A high-voltage capacitor in a microwave oven has to be held down on the steel base plate. The can is oval, 52 mm wide and 32 mm high with fully rounded sides, 70 mm long and 140 g in mass, and lies on a 2 mm foam cushion. Two stops, pressed 3.2 mm up out of the base at the can's ends, keep it from sliding lengthwise. The base has two 4.6 mm holes, 37 mm to each side of the can's middle. The ring terminal of the high-voltage diode, 0.8 mm thick, is fixed at one of these points and needs a sound electrical path to the base. The oven is carried about and dropped onto worktops, so the can must not rattle. Needed: 200,000 a year.

A strap over the can is the least metal that does the job. I make it 16 mm wide from 0.8 mm galvanised DX51D in a progressive die, and tumble it to take the edges off. Left unpainted, its zinc lets the diode's terminal connect to the base through the ear.

The strap follows the can: 52 mm wide inside, with 16 mm radii at the top. Its inside height is 33.3 mm, while can and cushion together stand 34 mm high. Tightening the screws therefore squeezes the foam by 0.7 mm, which takes up tolerances and keeps the can from rattling without denting it.

The two ears lie flat on the base and reach 6 mm past the screws' centres, with 4.6 mm holes for M4 screws.

CAD program (CadQuery, mm):

```python
"""Capacitor holder."""

import cadquery as cq

BASE_Z = 14
THICK = 0.8
CAN_X = 217
CAN_Y = 236
CAN_W = 52
CAN_H = 32
STRAP_PITCH = 74
CAN_Z = BASE_Z + 1.3
STRAP_SCREWS = [(CAN_X + side * STRAP_PITCH / 2, CAN_Y) for side in (-1, 1)]
CLEAR = 4.6

side, ear, top = CAN_W / 2, STRAP_PITCH / 2 + 6, CAN_Z - BASE_Z + CAN_H
bend = CAN_H / 2  # inside radius over the can

strap = (
    cq.Workplane("XZ", origin=(0, 8, 0))
    .moveTo(0, top)
    .lineTo(side - bend, top)
    .tangentArcPoint((side, top - bend), relative=False)
    .lineTo(side, 2 * THICK)
    .tangentArcPoint((side + 2 * THICK, 0), relative=False)
    .lineTo(ear, 0)
    .lineTo(ear, THICK)
    .lineTo(side + 2 * THICK, THICK)
    .tangentArcPoint((side + THICK, 2 * THICK), relative=False)
    .lineTo(side + THICK, top - bend)
    .tangentArcPoint((side - bend, top + THICK), relative=False)
    .lineTo(0, top + THICK)
    .close()
    .extrude(16)
    .mirror("YZ", union=True)
)

holes = (
    cq.Workplane("XY")
    .pushPoints([(x - CAN_X, 0) for x, _ in STRAP_SCREWS])
    .circle(CLEAR / 2)
    .extrude(THICK)
)

result = strap.cut(holes)
```
